This is the removable front wall of a towed outdoor machine's cabinet. It keeps rain and hands out. x is from the centre plane, z from the ground.

- It lies on two posts, 40 mm wide, centred at x ±212, from z 105 to 867. M5 threads at z 160, 346, 592 and 771 on both.
- Four cross tubes, 60 mm high and 40 mm deep, join the posts flush with their fronts, centred at z 135, 333, 700 and 837.
- The posts' outer faces are at x ±232. The side sheets are flush at ±235 and end 42 mm behind the posts' front.
- A lid's front face stands 43 mm behind the posts' front, from z 871 up. Fingers must fit before it.
- Passing through: two lugs 10 × 50 high at x ±95.3, z 333; an 18 mm switch at x 0, z 403; a pair of ears 45 wide and 36 high at x 0, z 700.
- 14 mm grommet holes at (0, 770) and (130, 420); an M22 socket at (−130, 770).
- 20 a year.

A flat sheet of this size would rattle and leave open corners, so the wall is a shallow pan in 2 mm S235. Both sides fold back 43 mm round the posts. That stiffens the long edges, closes the corners flush at x ±235 and stops 1 mm short of the side sheets.

The top folds back over the posts at z 892, but only 18 mm deep. This leaves 27 mm to the lid for fingers. The top cross tube shuts that gap to hands, but alone not to rain: the lid's face stands 3 mm behind the tube, so water running down it would drip into the cabinet. No fold of this wall reaches under the lid, so the frame's designer is asked for a strip of closed-cell sponge rubber, 30 mm high and 10 mm thick, glued to the tube's rear face from post to post. Its top lies at z 873, so the lid's edge sinks 2 mm into it. The tube's front edge is rounded, so water would gather there, lower than the posts' rims, and seep down behind the wall. Once the wall is on, a bead of sealant therefore fills this groove, right into the corners at the posts; it is cut when the wall comes off, and laid anew. Water before the strip then runs along the tube into the posts, which are open at top and bottom. The wall itself stays the same for it. The side and top folds stop short of each other at the corners, so each can be bent freely.

Parts fixed to the frame pass through with room to spare: slots of 24 × 62 mm for the lugs, 66 × 46 mm for the ears, and a 24 mm hole for the switch. The pan can therefore go on straight from the front. Eight 5.5 mm holes take the M5 screws.

Laser and brake make every opening and fold without tooling, which suits 20 a year.

The part in FreeCAD (millimetres):

```python
"""Front pan. The front wall, folded back round both corners and over the posts; y = 0 is its outer face."""

import math
import FreeCAD as App
import Part
from FreeCAD import Vector

HALF = 235
LENGTH = 925
FLOOR = 105
SKIN, PANEL = 3, 2
SKIN_END = 881
PAN_TOP = 892
PAN_LIP = 18
WALL_SCREW_Z = (160, 346, 592, 771)
GROMMET_HOLE = 14
FRONT_GROMMET_Z = 770
TILLER_GROMMET, CHARGE_SOCKET, PANEL_HOLE = (130, 420), (-130, 770), 22.5
TUBE = 40
DEEP = 60
FRAME_X = HALF - SKIN - TUBE / 2
FRONT_POST_Y = LENGTH - PANEL - DEEP / 2
FRONT_CROSS_Y = FRONT_POST_Y + (DEEP - TUBE) / 2
LUG_REACH = 60
LUG_T = 10
LUG_X = 90.3
FRONT_PIVOT = (FRONT_CROSS_Y + TUBE / 2 + LUG_REACH, 333)
MOUNT_Z = 700
KNEEL_R = 70
KNEEL_HOLE = 24
SIDES = (-1, 1)


def lip(a, b, t, height):
    """A flange folded square along the edge a to b, (x, z), of the wall, which lies left of that edge."""
    a, b = Vector(a[0], 0, a[1]), Vector(b[0], 0, b[1])
    back = Vector(0, -1, 0)
    out = (b - a).normalize().cross(back)

    def at(u, v):
        return a + out * u + back * v

    c = math.sqrt(0.5)
    edges = [
        Part.LineSegment(at(0, 0), at(0, t)),
        Part.Arc(at(0, t), at(t * c, 2 * t - t * c), at(t, 2 * t)),
        Part.LineSegment(at(t, 2 * t), at(t, height)),
        Part.LineSegment(at(t, height), at(2 * t, height)),
        Part.LineSegment(at(2 * t, height), at(2 * t, 2 * t)),
        Part.Arc(at(2 * t, 2 * t), at(2 * t * c, 2 * t - 2 * t * c), at(0, 0)),
    ]
    return Part.Face(Part.Wire([e.toShape() for e in edges])).extrude(b - a)


def holes(d, points):
    """Holes at points (x, z) of the wall, right through."""
    return [Part.makeCylinder(d / 2, 3 * PANEL, Vector(x, PANEL, z), Vector(0, -1, 0)) for x, z in points]


def slot(x, z, width, height, radius):
    """A slot with rounded corners, centred at (x, z) of the wall."""
    box = Part.makeBox(width, 3 * PANEL, height, Vector(x - width / 2, -2 * PANEL, z - height / 2))
    return box.makeFillet(radius, [e for e in box.Edges if e.BoundBox.YLength > PANEL])


def lug_slots(pivot_z, grommet_z):
    """What a wall needs for the pivot lugs, the kneel switch, the actuator's ears and its lead."""
    slots = [slot(s * (LUG_X + LUG_T / 2), pivot_z, LUG_T + 14, 62, 2) for s in SIDES]
    slots += holes(KNEEL_HOLE, [(0, pivot_z + KNEEL_R)])
    slots.append(slot(0, MOUNT_Z, 66, 46, 2))
    slots += holes(GROMMET_HOLE, [(0, grommet_z)])
    return slots


x, top, depth = HALF - 2 * PANEL, PAN_TOP - 2 * PANEL, LENGTH - SKIN_END - 1
pan = Part.makeBox(2 * x, PANEL, top - FLOOR, Vector(-x, -PANEL, FLOOR))
pan = pan.multiFuse([
    lip(a, b, PANEL, deep)
    for a, b, deep in [((x, FLOOR), (x, top - 2), depth), ((x - 2, top), (2 - x, top), PAN_LIP), ((-x, top - 2), (-x, FLOOR), depth)]
]).removeSplitter()

cuts = lug_slots(FRONT_PIVOT[1], FRONT_GROMMET_Z)
cuts += holes(5.5, [(s * FRAME_X, z) for s in SIDES for z in WALL_SCREW_Z])
cuts += holes(GROMMET_HOLE, [TILLER_GROMMET])
cuts += holes(PANEL_HOLE, [CHARGE_SOCKET])

result = pan.cut(cuts)
Part.show(result)
```
